- The visible skin of a sampler's sliding arm.
- Inside it is the arm's load-bearing channel: 72 wide, 50.5 high, 313 long, and open below, where a carriage reaches in.
- The channel's lower outer edges have a step, 1.2 wide and 2.5 high, along their whole length.
- Plates of 76 x 52, with 2 mm corners, close both ends. The skin should be flush with them, and its underside level with the channel's.
- The channel's sides spread slightly under load, and must not touch the skin.
- The channel's roof is 8 thick and may be tapped. It has two holes for adjusting keys, which must be covered in use but reached in service.
- It carries nothing but a hand's touch, and moves at 250 mm/s.
- 500 a year.

One section runs the whole length, so I extrude it in 6063, saw it to 313 and drill two holes. A bent sheet would have rounder corners than the end plates.

The end plates leave 2 mm on each side of the channel. I split that into a wall of 1.5 and a gap of 0.5, so the channel can spread without touching. The roof is 1.5 too, and lies on the channel.

The underside is open over 70.6 mm for the carriage. What is left there are two lips, which reach 1.2 inward from the walls into the channel's steps. They keep the cover from being lifted off, with 0.5 of play sideways and 1 above.

The cover slides on from one end. Two M3 screws through the roof, 40 from each end, hold it. With these and one end plate off, it slides away and bares the key holes.

The part in FreeCAD (millimetres):

```python
"""Arm cover."""

import FreeCAD as App
import Part
from FreeCAD import Vector

EDGE_R = 2
ARM_W, ARM_Y, ARM_Z, NOSE_T, TAIL_T, SKIN = 76, (-8, 319), (97, 149), 10, 4, 1.5
ARM_H, ARM_L = ARM_Z[1] - ARM_Z[0], ARM_Y[1] - ARM_Y[0] - NOSE_T - TAIL_T
ARM_COVER_HOLES = [(0, 40), (0, ARM_L - 40)]
CLEARANCE = {2: 2.4, 3: 3.4, 4: 4.5, 5: 5.5}


def about(size, middle=0):
    return (middle - size / 2, middle + size / 2)


def patch(u, v, radius=0):
    """Bar along the whole arm, u across and v in height, with its long edges rounded."""
    bar = Part.makeBox(u[1] - u[0], ARM_L, v[1] - v[0], Vector(u[0], 0, v[0]))
    if radius:
        bar = bar.makeFillet(radius, [e for e in bar.Edges if abs(e.Length - ARM_L) < 1e-6])
    return bar


def bore(places, d, depth):
    return [Part.makeCylinder(d / 2, depth, Vector(x, y, ARM_H - depth)) for x, y in places]


cover = patch(about(ARM_W), (0, ARM_H), EDGE_R)
cover = cover.cut(patch(about(ARM_W - 2 * SKIN), (SKIN, ARM_H - SKIN), EDGE_R - SKIN))
cover = cover.cut(patch(about(ARM_W - 2 * SKIN - 2.4), (0, SKIN)))
for hole in bore(ARM_COVER_HOLES, CLEARANCE[3], SKIN):
    cover = cover.cut(hole)

result = cover.removeSplitter()
Part.show(result)
```
